Please design the lid over the two small belt drives in a welding arm's forearm. It keeps fingers and dust out of the belts.

All positions are from the wrist's bending axis, with x pointing forward along the forearm and z outward from the milled rim. The rim has a 55 mm radius about the origin at the front. Its sides run back to 22 mm corners about (-202, ±33), and a 40 mm radius about (-186, 0) closes the rear.

There are seven M3 holes, tapped 7.5 mm deep: at x -198, -80 and -2 with y ±48.5, and one at (48.5, 0). Shafts stand up at (0, 0), (-127, -9) and (-187, -9), the highest to z 15. Pulley flanges are 36 mm across.

The forearm swings fast at the end of the arm, so weight counts. No outside load but knocks. Yearly need: 1,500.

Weight matters here, so the skin is 2 mm of ABS, injection moulded, with 2° of draft. The height is 18 mm. That leaves 16 mm inside, 1 mm over the highest shaft ends.

The outline repeats the rim exactly, so no ledge stands out to catch on a fixture. The top edge is rounded to 8 mm outside and 6 mm inside.

A thin lid 281 mm long needs support along its edge, and I use all seven holes. Each post is 9.9 mm across at the rim, with a 3.4 mm hole and a 6.7 mm well for an M3 cap head. Six posts stand 48.5 mm from the centre line, well outside the pulleys, which reach 27 mm; the seventh stands in front of them. The head rests on a 2 mm floor against the casting, so an M3 x 8 screw leaves 6 mm in the 7.5 mm thread and doesn't bottom.

CAD program (build123d, mm):

```python
"""Forearm belt cover. The rim lies on z = 0. The origin is 400 mm behind the wrist's bending axis, which stands at x = 400."""

import math
from types import SimpleNamespace as Sizes
from build123d import *

FOREARM_LENGTH = 400
J5_AT = (FOREARM_LENGTH, 0)
DRAFT = 1.2
COVER_DRAFT = 2
CLEARANCE = {2: 2.4, 3: 3.4, 4: 4.5, 5: 5.5, 6: 6.6, 8: 9}
CAP_HEAD = {2: (3.8, 1.5), 3: (5.5, 2.5), 4: (7, 3), 5: (8.5, 4), 6: (10, 5), 8: (13, 6)}  # ISO 4762: across, key
FOREARM = Sizes(rear=86, recess=2, wall=(110, 120), clip_pad=((208, 284), (-22, 32), 3), half=55, start=176, corner=22, body_end=307, far_rim=-48, cheek=45.5, seat=51, floor=50, rim=61, cover=18, far_cover=13, edge=8, skin=2, screw=3, sweep=16, motor_y=-9, bar=(164, -8), rib=(27, 33), scallop=96)
FOREARM_SCREWS = [(x, y) for x in (202, 320, 398) for y in (-48.5, 48.5)] + [(FOREARM_LENGTH + 48.5, 0)]
CUT = Mode.SUBTRACT


def slope(degrees):
    return math.tan(math.radians(degrees))


def polar(r, degrees, about=(0, 0)):
    return about[0] + r * math.cos(math.radians(degrees)), about[1] + r * math.sin(math.radians(degrees))


def heading(a, b):
    return math.degrees(math.atan2(b[1] - a[1], b[0] - a[0]))


def level(axis, at=0):
    """The plane across an axis. Its x and y are: across X, y and z; across Y, z and x; across Z, x and y."""
    return {"X": Plane.YZ, "Y": Plane.ZX, "Z": Plane.XY}[axis[-1]].offset(at)


def turned(profile, axis="Z", at=(0, 0), mode=Mode.ADD):
    """Revolves a closed profile of (diameter, place along the axis)."""
    frame = Plane(level(axis) * Pos(*at))
    return revolve(frame * Face(Wire.make_polygon([(d / 2, 0, z) for d, z in profile])), Axis(frame.origin, frame.z_dir), mode=mode)


def outline(circles, grow=0):
    """Arcs (x, y, radius), anticlockwise, joined by their tangents; a negative radius is hollow."""
    arcs = [((x, y), r + grow) for x, y, r in circles]
    pairs = list(zip(arcs, arcs[1:] + arcs[:1]))
    normals = [heading(a, b) - math.degrees(math.acos((p - q) / math.dist(a, b))) for (a, p), (b, q) in pairs]
    edges = []
    for k, ((a, p), (b, q)) in enumerate(pairs):
        come, go = normals[k - 1], normals[k]
        turn = (go - come) % 360 if p > 0 else -((come - go) % 360)
        edges += [Edge.make_three_point_arc(polar(p, come, a), polar(p, come + turn / 2, a), polar(p, go, a)), Edge.make_line(polar(p, go, a), polar(q, go, b))]
    return Face(Wire(edges))


def corners(x, y, r):
    return [(x[0] + r, y[0] + r, r), (x[1] - r, y[0] + r, r), (x[1] - r, y[1] - r, r), (x[0] + r, y[1] - r, r)]


def drafted(circles, levels, true_at, grow=0, draft=DRAFT, axis="Z", mode=Mode.ADD):
    """An outline that has its size at true_at, and narrows away from the parting at 0."""
    return loft([level(axis, z) * outline(circles, grow + (abs(true_at) - abs(z)) * slope(draft)) for z in levels], ruled=True, mode=mode)


FOREARM_BOX = corners((FOREARM.start, FOREARM.body_end), (-FOREARM.half, FOREARM.half), FOREARM.corner)
FOREARM_TAIL = (FOREARM.start + 38, 0, 40)
FOREARM_OUTLINE = [FOREARM_BOX[0], (*J5_AT, FOREARM.half), FOREARM_BOX[3], FOREARM_TAIL]
circles = FOREARM_OUTLINE
high = FOREARM.cover
edge = FOREARM.edge
skin = FOREARM.skin
screws = FOREARM_SCREWS
m = FOREARM.screw

well = CAP_HEAD[m][0] + 1.2
with BuildPart() as room:
    drafted(circles, (0, high - skin), 0, -skin, COVER_DRAFT)
    fillet(room.edges().group_by(Axis.Z)[-1], edge - skin)
    for spot in screws:
        turned([(0, 0), (well + 1.6 * skin, 0), (well + 1.6 * skin + 1, high), (0, high)], at=spot, mode=CUT)
with BuildPart() as shell:
    drafted(circles, (0, high), 0, 0, COVER_DRAFT)
    fillet(shell.edges().group_by(Axis.Z)[-1], edge)
    add(room.part, mode=CUT)
    for spot in screws:
        turned([(0, 0), (CLEARANCE[m], 0), (CLEARANCE[m], skin), (well, skin), (well + 0.6, high), (0, high)], at=spot, mode=CUT)

result = shell.part
```
